This sleeve clamps the braid of a thin coaxial cable on a plug's neck, with one stroke of a 5.41 mm hexagon die, and must hold 89 N. It starts at a collar face, the datum. The neck is 4.7 mm across and 9.5 mm long, its bore filled by a metal tube. That tube's 4.0 mm head stands from 9.8 mm and tapers to 2.3 mm at 12.0 mm, with the braid over it. The cable's jacket, 2.5 to 2.8 mm across, ends between 12.1 and 13.1 mm, and the sleeve should guide it for at least 2 mm. The technician threads the sleeve on the cable first. We make 200,000 a year and want little waste and few operations.

Annealed copper closes in the die without cracking or springing back. I start from quarter-inch tube with a 0.065 inch wall: its 6.35 outside and 3.05 bore are both used as they come, and the bore already passes the jacket.

A drill opens the front to 5.5 for 11.2 mm, which leaves 0.4 all round the neck for the braid and a wall of 0.425. That wall's 7.91 mm² and the neck's 17.35 make 25.3 mm², the area of the hexagon, so the braid between them is gripped hard.

The drill's point leaves a cone that follows the braid down to the jacket. Behind it 3.66 mm of the stock bore remains, and 2.5 to 3.5 mm of jacket lies in it. Outside, the last 2.9 mm is turned down to 4.1. The whole is 15.6 long, with broken edges at both ends and nickel plating.

The model, in CadQuery:

```python
"""Ferrule."""

import math
import cadquery as cq

EDGE = 0.15  # broken edges
FERRULE_D, FERRULE_L = 6.35, 12.7
STEP_D, STEP_L = 4.1, 2.9
FERRULE_BORE, FERRULE_DEEP = 5.5, 11.2  # leaves room for the braid round the neck
JACKET_HOLE = 3.05  # for the cable's jacket of 2.5 to 2.8
DRILL_POINT = 118
FERRULE_OUTSIDE = [
    (FERRULE_D, 0), (FERRULE_D, FERRULE_L - EDGE), (FERRULE_D - 2 * EDGE, FERRULE_L), (STEP_D, FERRULE_L),
    (STEP_D, FERRULE_L + STEP_L - EDGE), (STEP_D - 2 * EDGE, FERRULE_L + STEP_L)]
FERRULE_INSIDE = [(FERRULE_BORE + 2 * EDGE, 0), (FERRULE_BORE, EDGE), (FERRULE_BORE, FERRULE_DEEP)]


def points(outline):
    return [(d / 2, -depth) for d, depth in outline]


def drill_tip(d):
    return d / 2 / math.tan(math.radians(DRILL_POINT / 2))


def half_section(outline):
    """The face between an outline and the axis."""
    return cq.Workplane("XZ").polyline(points([(0, 0), *outline])).close()


bore = half_section([*FERRULE_INSIDE, (0, FERRULE_DEEP + drill_tip(FERRULE_BORE))]).revolve(360, (0, 0, 0), (0, 1, 0))

result = (
    half_section([*FERRULE_OUTSIDE, (0, FERRULE_L + STEP_L)])
    .revolve(360, (0, 0, 0), (0, 1, 0))
    .cut(bore)
    .faces("<Z")
    .workplane(origin=(0, 0, 0))
    .cskHole(JACKET_HOLE, JACKET_HOLE + 2 * EDGE, 90)
)
```
